Between a valve's damped spring chamber and the room behind it, we need a partition that a moving rod can pass through. The chamber is 16.5 mm in diameter. Its floor, z = 0, has an 11.2 mm opening; the chamber lies on the negative side.

The rod, 7.9 mm in diameter, slides 6 mm through the opening. It is guided elsewhere, so it may run slightly off the chamber's centre, and it must not bind. A spring, 15.6 outside and 12 inside, pushes toward the floor with 37 to 70 N; its other end rests at z = -45.5 and its fitted length is 44. A 10.6 mm collar on the rod comes as near as z = -3.5. Both sides hold oil at up to 16 MPa, nearly equal, but the chamber's pressure lags while the spool moves. We build 3,000 a year.

Fixing the partition in the housing would make the rod bind on any misalignment, so it floats. The spring holds its flat face on the floor, and its 16 mm flange has 0.25 mm a side to follow the rod.

The 8 mm bore fits the rod with 0.05 mm a side, over 3 mm of length. The flange is 1.5 thick, which gives the spring its 44 mm. An 11.6 mm hub, 1.5 long, centres the coil and stops 0.5 mm short of the collar.

Pressure from behind acts on the ring between 8 and 11.2 mm, 48 mm². It would need about 0.77 MPa more than the chamber to lift the bush against 37 N.

It is turned from 11SMnPb30 bar, with the seat face and bore cut in one chucking so that they are square, then parted off.

The part in OpenSCAD (millimetres):

```openscad
// Rod bush. z = 0 is the flange's face that takes the spring;
// the seat face, z = 1.5 here, lies on the chamber's floor, the brief's z = 0.

$fn = 96;

EDGE = 0.3;
THROTTLE_BORE = 8;
SPIGOT_D = 11.6;
BUSH_D = 16;
BUSH_T = 1.5;
BUSH_HUB_L = 1.5;

// Half the section of a round piece, from [diameter, z] corners.
module half_section(corners) {
    polygon([for (c = corners) [c[0] / 2, c[1]]]);
}

rotate_extrude()
    half_section([
        [THROTTLE_BORE, -BUSH_HUB_L],
        [SPIGOT_D, -BUSH_HUB_L],
        [SPIGOT_D, 0],
        [BUSH_D, 0],
        [BUSH_D, BUSH_T - EDGE],
        [BUSH_D - 2 * EDGE, BUSH_T],
        [THROTTLE_BORE, BUSH_T]
    ]);
```
